The right half of a survey drone's body skin. It gives the body its outer shape and runs smoothly into the wing. x runs aft from the probe's tip, y right from the mid-plane, z up from the ground; millimetres.

- Room inside the skin: half width 60, z 157 to 286 at x 65; 138, z 131 to 393 at x 560; 96, z 195 to 380 at the tail joint, x 1220.
- Nose probe: 10 across, at z 204.
- Wing root: face at y 145, leading edge at x 523, z 329, chord 374, nose up 2 degrees.
- Removable hatch: above a line through x 505, z 336 that falls 9.5 degrees toward the nose; its rear end is at that point, square to the line.
- Removable payload cabin: x 520 to 860, below z 256.
- On the spine: antenna pegs 17.8 across at x 640 and 940, a switch well of 16 at x 750.
- Radio antenna: stem 12 across at x 974, z 297.
- Wing latch: button 12 across at x 586, y 132, pressed from above.
- Balance ring, on the sleeve of the wing's main tube: 18 across at x 641, y 55, reached from above.
- Static port: 4 across at x 98, z 215, square to the skin.
- On the keel: an air scoop's collar, 19.8 across at x 1026.
- Rain gathers ahead of the frames at x 246 and 512, beside a strip 30 wide along the keel.
- Tail hooks: pads on the side at z 307, on the spine and on the keel, each with a peg 5.8 across, 10.5 ahead of the tail joint, and M3 screws 19 and 33 ahead of it.
- Air at 28 m/s, -20 to 45 °C, rough handling.
- 120 a year.

A large, doubly curved skin that gets knocked calls for tough sheet, so I vacuum-form it in polycarbonate with a 1.5 mm wall and trim it on a router. At 120 a year one forming mould is affordable.

The body is split on its mid-plane, where the half shell is open and leaves the mould. The edge stops 0.6 mm short of that plane, to keep two halves from pressing on each other: from 20 to 45 °C a half 138 mm wide grows by 138 x 25 x 0.000065 = 0.22 mm, and a router trims formed sheet to about 0.3 mm, together 0.52 mm. An edge only 0.09 mm short would miss that by 0.43 mm. The left half needs the same room, so I ask its designer for 0.6 mm too. The wing's fairing is formed in one with the shell and blended by a small fillet, which saves a separate piece and a seam.

Hatch and cabin get 1 mm of gap along their edges, and their openings have corners of 2.5 mm radius, because sharp corners start cracks in polycarbonate. Hatch and cabin themselves are drawn with square corners, which leaves only 2.5 - 1.5 x 1.414 = 0.38 mm there; rounding those corners by 1.5 mm gives the full 1 mm. Holes on the spine are cut as halves, one in each shell. The radio antenna's hole is 14 mm, 1 mm clear of the stem all round.

CAD program (CadQuery, mm):

```python
"""Right fuselage shell."""

import math
import cadquery as cq

HULL_WALL = 1.5  # fuselage, tail cone, hatch and cabin, as formed
BOND = 0.15
SPLIT = 0.6  # half shells end this far from their parting plane: room for warmth and trimming
SEAM = 1  # gap round hatch and cabin
PLY = 4
NOSE_X, NOSE_Z, PITOT_D = 4, 204, 10  # the nose ends in a collar that holds the pitot tube
COLLAR_R = PITOT_D / 2 + BOND
HULL_ROWS = [
    *((x, COLLAR_R, NOSE_Z - COLLAR_R, NOSE_Z + COLLAR_R, 2, 2) for x in (0, 6)), (10, 9, 195, 213, 2, 2), (15, 19, 186, 226, 2, 2), (28, 35, 173, 248, 2, 2), (65, 60, 157, 286, 2.1, 2.2),
    (125, 85, 144, 323, 2.1, 2.3), (200, 105, 137, 351, 2.2, 2.4), (300, 123, 133, 374, 2.2, 2.4), (420, 134, 131, 387, 2.2, 2.4),
    (560, 138, 131, 393, 2.2, 2.4), (720, 138, 132, 394, 2.2, 2.4), (890, 131, 142, 392, 2.2, 2.4), (1060, 115, 164, 387, 2.2, 2.3),
    (1220, 96, 195, 380, 2.2, 2.2), (1440, 67, 245, 368, 2.1, 2.1), (1600, 47, 267, 355, 2, 2), (1690, 37, 273, 347, 2, 2),
    (1735, 34, 275, 343, 2, 2), (1790, 34, 275, 343, 2, 2)]
JOINT_X = 1220
HATCH_X, HATCH_Z, HATCH_SLOPE = 505, 336, 9.5  # rear end of the hatch's sill, and its fall toward the nose
CABIN_X0, CABIN_X1, CABIN_TOP = 520, 860, 256
WING_FOIL = ((0.094, 0.32, 0.74), (0.044, 0.22, 0.45))  # upper and lower flank: height, crest, straight
WING_X = 523
WING_Z = 329
INCIDENCE = 2
ROOT_Y = 145
CHORD = 374
STUB_ROWS, STUB_BLEND = [(-1, 0, 0.6), (69, 12, 4)], 6  # root fairing: in from its face, nose further forward by, fuller by
NOSE_FRAME_X = 246
FRONT_FRAME_X = 512
AFT_FRAME_X = 1000
SWITCH_X = 750
SWITCH_WELL = 16
DRAIN_D, DRAIN_Y, DRAIN_AHEAD = 6, 20, 7  # drains beside the keel strip, ahead of the nose and front bulkheads
LATCH_ANGLES = (12, 168, 270, 90)
PAD_HIGH = 6.5
TOGGLE_PIVOT = -11
TOGGLE_HOLES = (-8, -22)
PAD_PEG_D, PAD_PEG_X = 6, 10.5
SCOOP_HOLE_X = 1026
SCOOP_HOLE = 20
GNSS_XS = (640, 940, 1326)
SEAT_HOLE = 18
WHIP_X = 974
WHIP_Z = 297
STATIC_X = 98
STATIC_ANGLE = 190
STATIC_D = 4
RING_Y, RING_RISE, RING_HOLE = 55, 42, 20  # two rings, on the main sleeve, by which the balance is checked
MAIN_AT = (118, 9.5)
LATCH_AT = (62, 8)
BUTTON_D = 12
HOUSING_DEEP = 18
FAR = 4000


def sin(degrees):
    return math.sin(math.radians(degrees))


def cos(degrees):
    return math.cos(math.radians(degrees))


def running(steps):
    """The sums of steps so far, from 0."""
    return [sum(steps[:k]) for k in range(len(steps) + 1)]


def rod(d, start, way, length):
    """A cylinder from start along way."""
    return cq.Solid.makeCylinder(d / 2, length, start, way)


class Hull:
    """A smooth body along x through rows (x, half width, bottom, top, fullness above, fullness below)."""
    ROUND = 32  # points round a section

    def __init__(self, rows):
        self.rows = rows
        steps = [math.hypot(b[0] - a[0], b[1] - a[1]) for a, b in zip(rows, rows[1:])]
        self.run = running(steps)
        rates = [[(v - u) / h for u, v in zip(a, b)] for a, b, h in zip(rows, rows[1:], steps)]
        inner = [[math.copysign(min(abs((p * k + q * h) / (h + k)), 3 * abs(p), 3 * abs(q)), p) if p * q > 0 else 0 for p, q in zip(a, b)]
                 for a, b, h, k in zip(rates, rates[1:], steps, steps[1:])]
        self.slopes = [rates[0], *inner, rates[-1]]

    def row(self, s):
        k = min(max(sum(mark <= s for mark in self.run) - 1, 0), len(self.rows) - 2)
        h = self.run[k + 1] - self.run[k]
        t = (s - self.run[k]) / h
        return [(1 + 2 * t) * (1 - t) ** 2 * a + t * (1 - t) ** 2 * h * p + t * t * (3 - 2 * t) * b + t * t * (t - 1) * h * q
                for a, b, p, q in zip(self.rows[k], self.rows[k + 1], self.slopes[k], self.slopes[k + 1])]

    def station(self, x):
        """How far along the outline x lies."""
        low, high = 0, self.run[-1]
        while high - low > 1e-6:
            low, high = ((low + high) / 2, high) if self.row((low + high) / 2)[0] < x else (low, (low + high) / 2)
        return low

    def point(self, s, angle):
        x, half, z0, z1, above, below = self.row(s)
        mid = (z0 + z1) / 2
        n, high = (above, z1 - mid) if sin(angle) > 0 else (below, mid - z0)
        r = (abs(cos(angle)) ** n + abs(sin(angle)) ** n) ** (-1 / n)
        return cq.Vector(x, half * r * cos(angle), mid + high * r * sin(angle))

    def normal(self, s, angle):
        return (self.point(s, angle + 0.1) - self.point(s, angle - 0.1)).cross(self.point(s + 0.1, angle) - self.point(s - 0.1, angle)).normalized()

    def ring(self, s, out=0.0):
        angles = [360 * k / self.ROUND for k in range(self.ROUND)]
        return [self.point(s, a) + self.normal(s, a) * out for a in angles]

    def height(self, x, y=0, way=1):
        """The roof (way 1) or the floor (way -1) at y."""
        _, half, z0, z1, above, below = self.row(self.station(x))
        mid = (z0 + z1) / 2
        n, high = (above, z1 - mid) if way > 0 else (below, z0 - mid)
        return mid + high * (1 - abs(y / half) ** n) ** (1 / n)

    def rings(self, out, x0, x1):
        """Sections from x0 to x1, grown by out; two lie between two rows."""
        marks = [self.station(x0), *(s for s, r in zip(self.run, self.rows) if x0 < r[0] < x1), self.station(x1)]
        rings = [self.ring(s, out) for s in [a + (b - a) * k / 3 for a, b in zip(marks, marks[1:]) for k in range(3)] + marks[-1:]]
        for k in (0, -1):  # flat ends
            rings[k] = [cq.Vector(sum(q.x for q in rings[k]) / self.ROUND, p.y, p.z) for p in rings[k]]
        return rings

    def solid(self, out, x0, x1):
        """Its sections run at even parameters, so that they loft without twist."""
        even = list(range(self.ROUND + 1))
        return cq.Solid.makeLoft([
            cq.Wire.assembleEdges([cq.Edge.makeSpline(r, periodic=True, parameters=even, scale=False)])
            for r in self.rings(out, x0, x1)])


def flank(side, chord, out):
    """One side of an aerofoil, grown by out: points (x, z) from the nose to the straight flank, and that flank's angle."""
    height, crest, straight = side
    bow = 1 / ((straight - crest) * (2 - straight - crest))
    nose = [(crest * (1 - cos(a)), height * sin(a), -height * cos(a), crest * sin(a)) for a in (0, 5, 11, 19, 29, 41, 56, 72, 90)]
    back = [(crest + d, height * (1 - bow * d * d), 2 * height * bow * d, 1) for d in ((straight - crest) * f for f in (0.25, 0.5, 0.75, 1))]
    points = [(chord * x + out * nx / math.hypot(nx, nz), chord * z + out * nz / math.hypot(nx, nz)) for x, z, nx, nz in nose + back]
    return points, math.degrees(math.atan(back[-1][2]))


def curved_flank(side, way, lead, chord, out, y):
    points, angle = flank(side, chord, out)
    places = [cq.Vector(lead + x, y, way * z) for x, z in points]
    plain = flank(side, 1, 0)[0]
    steps = running([math.dist(a, b) ** 0.75 for a, b in zip(plain, plain[1:])])
    speeds = [(places[k + 1] - places[k]).Length / (steps[k + 1] - steps[k]) for k in (0, len(steps) - 2)]
    ways = [cq.Vector(0, 0, way) * speeds[0], cq.Vector(cos(angle), 0, -way * sin(angle)) * speeds[1]]
    return cq.Edge.makeSpline(places, tangents=ways, parameters=steps, scale=False), places[-1], angle


def aerofoil(foil, lead, chord, out, y):
    """A closed section across y, grown by out, with a round trailing edge."""
    (upper, a, up), (lower, b, down) = (curved_flank(side, way, lead, chord, out, y) for side, way in zip(foil, (1, -1)))
    tail = cq.Vector(lead + chord, y, 0)
    c = tail + cq.Vector(sin(up), 0, cos(up)) * out
    d = tail + cq.Vector(sin(down), 0, -cos(down)) * out
    end = cq.Edge.makeThreePointArc(c, tail + cq.Vector(out, 0, 0), d)
    return cq.Wire.assembleEdges([upper, cq.Edge.makeLine(a, c), end, cq.Edge.makeLine(d, b), lower])


HULL = Hull(HULL_ROWS)
WING_AT = cq.Plane(origin=(WING_X, 0, WING_Z), xDir=(cos(INCIDENCE), 0, -sin(INCIDENCE)), normal=(sin(INCIDENCE), 0, cos(INCIDENCE)))
BODY_ENDS = (HULL_ROWS[0][0], JOINT_X + 12)


def with_stub(out):
    """The fuselage with the left wing's root fairing, which flares and blends into it."""
    stub = cq.Solid.makeLoft([aerofoil(WING_FOIL, -flare, CHORD + 3 * flare, out + fuller, y - ROOT_Y) for y, flare, fuller in STUB_ROWS], True)
    joined = cq.Workplane(obj=HULL.solid(out, *BODY_ENDS)).union(cq.Workplane(obj=stub.moved(cq.Location(WING_AT))))
    side = max(joined.faces().vals(), key=lambda face: face.Area())
    seam = [edge for edge in side.Edges() if HATCH_X / 2 < edge.Center().x < AFT_FRAME_X and edge.Center().y < -RING_Y]
    return joined.newObject(seam).fillet(STUB_BLEND - out)


BUTTON_Y = ROOT_Y - PLY - HOUSING_DEEP / 2
MAIN_CENTRE = WING_AT.toWorldCoords((MAIN_AT[0], 0, MAIN_AT[1]))


def fuselage_openings():
    """Through the left side: the room for the hatch, the room for the cabin, and the hole for a radio antenna."""
    hatch = (
        cq.Workplane("XZ", origin=(0, 5, 0))
        .transformed(rotate=(0, 0, HATCH_SLOPE), offset=(HATCH_X, HATCH_Z, 0))
        .moveTo(SEAM - 600 / 2, 200 / 2 - SEAM)
        .rect(600, 200)
        .extrude(200)
        .edges("|Y")
        .fillet(2.5)
    )
    cabin = (
        cq.Workplane("XZ", origin=(0, 5, 0))
        .moveTo((CABIN_X0 + CABIN_X1) / 2, CABIN_TOP + SEAM - 200 / 2)
        .rect(CABIN_X1 - CABIN_X0 + 2 * SEAM, 200)
        .extrude(200)
        .edges("|Y")
        .fillet(2.5)
    )
    whip = cq.Workplane("XZ", origin=(0, 5, 0)).moveTo(WHIP_X, WHIP_Z).circle(7).extrude(200)
    return hatch, cabin, whip


def hook_frame(angle):
    """The top of a toggle hook's pads, at the tail joint."""
    s = HULL.station(JOINT_X)
    out = HULL.normal(s, angle)
    return cq.Plane(origin=HULL.point(s, angle) + out * (HULL_WALL + PAD_HIGH), xDir=HULL.point(s + 0.1, angle) - HULL.point(s - 0.1, angle), normal=out)


HOOKS = [hook_frame(a) for a in LATCH_ANGLES[1:]]  # those that reach the left shell


def pad_holes():
    """In the left shell, for the pads' pegs and screws."""
    places = [(-PAD_PEG_X, PAD_PEG_D), *((TOGGLE_PIVOT + x, 3.4) for x in TOGGLE_HOLES)]
    return [(hook.toWorldCoords((x, 0, 1.5 - PAD_HIGH)), hook.zDir * -1, d, 6) for hook in HOOKS for x, d in places]


def spine_hole(x, d):
    return cq.Vector(x, 0, HULL.height(x) + 4), cq.Vector(0, 0, -1), d, 10


def keel_hole(x, d, y=0):
    return cq.Vector(x, y, HULL.height(x, y, -1) - 5), cq.Vector(0, 0, 1), d, 14


SPINE_HOLES = [spine_hole(GNSS_XS[0], SEAT_HOLE), spine_hole(SWITCH_X, SWITCH_WELL), spine_hole(GNSS_XS[1], SEAT_HOLE)]
KEEL_HOLES = [keel_hole(SCOOP_HOLE_X, SCOOP_HOLE)]
DRAINS = [keel_hole(x - DRAIN_AHEAD, DRAIN_D, -DRAIN_Y) for x in (NOSE_FRAME_X, FRONT_FRAME_X)]


def fuselage_holes():
    """Holes through the left shell from outside: start, way, diameter, depth."""
    s = HULL.station(STATIC_X)
    static_out = HULL.normal(s, STATIC_ANGLE)
    return [(WING_AT.toWorldCoords((LATCH_AT[0], -BUTTON_Y, 40)), WING_AT.zDir * -1, BUTTON_D + 1, 14),
            (MAIN_CENTRE + cq.Vector(0, -RING_Y, RING_RISE + 20), cq.Vector(0, 0, -1), RING_HOLE, 20),
            (HULL.point(s, STATIC_ANGLE) + static_out * 3, static_out * -1, STATIC_D + 0.2, 6),
            *SPINE_HOLES, *KEEL_HOLES, *DRAINS, *pad_holes()]


def make_left_fuselage_shell():
    room = (
        cq.Workplane("XY")
        .box(JOINT_X - NOSE_X, ROOT_Y - SPLIT, FAR, centered=(False, False, True))
        .translate((NOSE_X, -ROOT_Y, 0))
    )
    shell = with_stub(HULL_WALL).intersect(room).cut(with_stub(0))
    for opening in fuselage_openings():
        shell = shell.cut(opening)
    for start, way, d, deep in fuselage_holes():
        shell = shell.cut(cq.Workplane(obj=rod(d, start, way, deep)))
    return shell


result = make_left_fuselage_shell().mirror("XZ")
```
